Design the body of a fan-cooled sink for three IGBT modules that lose 500 W together. Its hot face, flat to 0.05 in 100, may rise 70 K above the air. 3,000 a year, each under 6.8 kg.

Datum: panel, mid-width, fan end; x across, y along, z off the panel. Room: 160 wide, 150 high, 330 long.

- Modules, on top: M6 on 93 (x) by 48, centred at y 75.5, 166 and 256.5.
- Accessories, on top: M3 at y 10, x -28, -4, 11.5 and 55.
- Fan, on the end: M4 on a 104.8 square about z 66, screws entering 8.3. Its 60 diameter motor disc blocks the middle.
- Panel: M6 bolts at x ±64.5, y 25 and 275, each pulled up to 47 N.
- Cabinet earth: M6 lug, far end, x 0, z 27.
- Fan earth: M4 screw entering 7 from the left, x -57.9, y 45, z 9.5.

Both earths need bare metal.

The body must draw 500 W from a flat face into an air stream that is dead in the middle. A solid spine, 28 mm tapering to 16 mm, stands in that dead zone and feeds nine fins on each side.

Everything lies along one direction, so it is a single 6063-T6 extrusion, sawn to 300 mm. No channel is closed, which allows a flat die. The top fin is 6 mm shorter to leave the die a strong tongue beside the screw bead.

The plate is 17 mm thick over the module holes, because an M6 hole with 11 mm of thread reaches 15.5 mm with its drill point. Its face is milled for the modules.

Beads of 5.5 and 4.5 mm radius put metal round the fan screws. The lower pair sits on 10 mm legs, which also give the fan's earth screw its full 7 mm. The 4 mm feet see about 10 MPa under the bolts. The metal stays bare for the earths. Mass is about 6.1 kg.

CAD program (build123d, mm):

```python
"""Body."""

import math
from build123d import *

FAN_PITCH = 104.8
FAN_Z = 66  # height of its axis
LENGTH, WIDTH, HEIGHT = 300, 141, 135
PLATE, PLATE_CHAMFER = 15, 1.5
PLATE_MID = 17  # thickness between the screw beads
SPINE_TOP, SPINE_FOOT = 28, 16  # widths of the solid spine
FINS = 9  # each side
FIN_Z, FIN_PITCH, FIN_REACH = 27, 10, 52.5
TOP_FIN_BACK = 6  # the top fin stops short of the screw bead, to leave the die a strong tongue
FIN_TIP, FIN_ROOT, ROOT_R = 1.4, 4, 2  # root as at the centre line
TEETH, TOOTH_PITCH, TOOTH_H = 22, 1.2, 0.2  # serrations on each face of a fin
ARM_TOP, ARM_REACH, ARM_SLOPE = 20.5, 48, 4
ARM = 6  # thickness of the base; the lowest blade tips blow under it
LOW_BEAD_R = 5.5  # the beads take the fan screws
TOP_BEAD_R = 4.5
LEG = 10  # thickness
FOOT, TOE_R, EDGE_R = 4, 1, 0.5
MODULE_HOLES, MODULE_PITCH, MODULE_MID = (93, 48), 90.5, 166  # standard seats of the 62 mm module, for its M6 screws
MODULE_THREAD, SMALL_THREAD, FAN_THREAD = (6, 1, 11, 7.5), (3, 0.5, 8, 4.5), (4, 0.7, 12, 4.6)
SMALL_X, SMALL_Y = (-28, -4, 11.5, 55), 10  # spare, as for a disc thermostat and a terminal block
FOOT_HOLE, FOOT_HOLES = 6.6, (129, 250)  # M6 clearance
RUN_OUT, DRILL_POINT = 3, 118  # pitches drilled past a thread
EARTH_THREAD, EARTH_AT = (6, 1, 14, 6.6), (0, LENGTH, FIN_Z)
BOND_Y, BOND_Z = 45, 9.5  # on the leg


def pattern(dx, dy, y=0):
    return [(i * dx / 2, y + j * dy / 2) for i, j in ((-1, -1), (1, -1), (1, 1), (-1, 1))]


module_y = [MODULE_MID + k * MODULE_PITCH for k in (-1, 0, 1)]
module_holes = [p for y in module_y for p in pattern(*MODULE_HOLES, y)]
small_holes = [(x, SMALL_Y) for x in SMALL_X]
foot_holes = pattern(*FOOT_HOLES, LENGTH / 2)
fan_holes = pattern(FAN_PITCH, FAN_PITCH, FAN_Z)  # x, z
leg_x = FAN_PITCH / 2 + LOW_BEAD_R
body_bond = Location((-leg_x, BOND_Y, BOND_Z), (0, -90, 0))
ON_BASE = (Align.CENTER, Align.CENTER, Align.MIN)


def fin_section():
    """One tapered, serrated fin with a round tip, from the centre line outward."""
    tip = FIN_REACH - FIN_TIP / 2
    taper = (FIN_ROOT - FIN_TIP) / 2 / tip
    steps = [(k * TOOTH_PITCH / 3, TOOTH_H if k % 3 else 0) for k in range(3 * TEETH + 1)]
    upper = [(tip - s, FIN_TIP / 2 + taper * s + h) for s, h in steps] + [(0, FIN_ROOT / 2)]
    lower = [(x, -z) for x, z in reversed(upper)]
    with BuildSketch() as fin:
        with BuildLine():
            Polyline(*upper, *lower)
            ThreePointArc(lower[-1], (FIN_REACH, 0), upper[0])
        make_face()
    return fin.sketch


def body_section(skim=0):
    """The extruded section, with skim left on the module face."""
    fin = fin_section()
    top, under = HEIGHT + skim, HEIGHT - PLATE_MID
    low_bead, top_bead = fan_holes[1:3]
    bead_x = top_bead[0]
    with BuildSketch() as section:
        with BuildLine():  # arm, spine and plate
            Polyline((0, ARM_TOP - ARM), (ARM_REACH + ARM_SLOPE, ARM_TOP - ARM), (ARM_REACH, ARM_TOP),
                     (SPINE_FOOT / 2, ARM_TOP), (SPINE_TOP / 2, under), (bead_x, under), (bead_x, HEIGHT - PLATE),
                     (WIDTH / 2, HEIGHT - PLATE), (WIDTH / 2, top), (0, top), close=True)
        make_face()
        with Locations(top_bead):
            Circle(TOP_BEAD_R)
        with Locations(low_bead):
            Circle(LOW_BEAD_R)
        with Locations((leg_x - LEG, 0)):
            Rectangle(LEG, low_bead[1], align=Align.MIN)
            Rectangle(WIDTH / 2 - leg_x + LEG, FOOT, align=Align.MIN)
        Rectangle(leg_x - LEG, ARM_TOP - ARM, align=Align.MIN, mode=Mode.SUBTRACT)  # duct under the base
        outer = section.vertices().filter_by_position(Axis.X, SPINE_TOP, WIDTH)
        toe = [v for v in outer if v.X > leg_x + LEG and v.Y < ARM_TOP]
        smooth = (low_bead[1], top_bead[1], top)
        fillet([v for v in outer if v not in toe and not any(math.isclose(v.Y, z) for z in smooth)], EDGE_R)
        fillet(section.vertices().group_by(Axis.X)[-1].sort_by(Axis.Y)[:2], TOE_R)
        chamfer(section.vertices().sort_by_distance((WIDTH / 2, top, 0))[0], PLATE_CHAMFER + skim)
        with Locations([(-TOP_FIN_BACK if k == FINS - 1 else 0, FIN_Z + k * FIN_PITCH) for k in range(FINS)]):
            add(fin)
        fillet(section.vertices().filter_by_position(Axis.X, SPINE_FOOT / 2, SPINE_TOP / 2), ROOT_R)
        mirror(about=Plane.YZ)
    return section.sketch


def tapped_hole(size, pitch, depth, sink):
    """The room of a countersunk blind thread, down from z = 0."""
    core, floor = (size - pitch) / 2, depth + RUN_OUT * pitch
    point = core / math.tan(math.radians(DRILL_POINT / 2))
    with BuildPart() as hole:
        with BuildSketch(Plane.XZ):
            Polygon((0, 0), (0, -floor - point), (core, -floor), (core, -depth), (size / 2, -depth),
                    (size / 2, (size - sink) / 2), (sink / 2, 0), align=None)
        revolve(axis=Axis.Z)
    return hole.part


section = body_section()
module_hole, small_hole, fan_hole, earth_hole = (tapped_hole(*t) for t in (MODULE_THREAD, SMALL_THREAD, FAN_THREAD, EARTH_THREAD))
with BuildPart() as body:
    extrude(Plane.XZ * section, LENGTH, dir=(0, 1, 0))
    add([Pos(*p, HEIGHT) * module_hole for p in module_holes]
        + [Pos(*p, HEIGHT) * small_hole for p in small_holes]
        + [Plane.XZ * Pos(*p) * fan_hole for p in fan_holes]
        + [body_bond * fan_hole, Location(EARTH_AT, (-90, 0, 0)) * earth_hole], mode=Mode.SUBTRACT)
    with Locations(foot_holes):
        Cylinder(FOOT_HOLE / 2, FOOT, align=ON_BASE, mode=Mode.SUBTRACT)

result = body.part
```
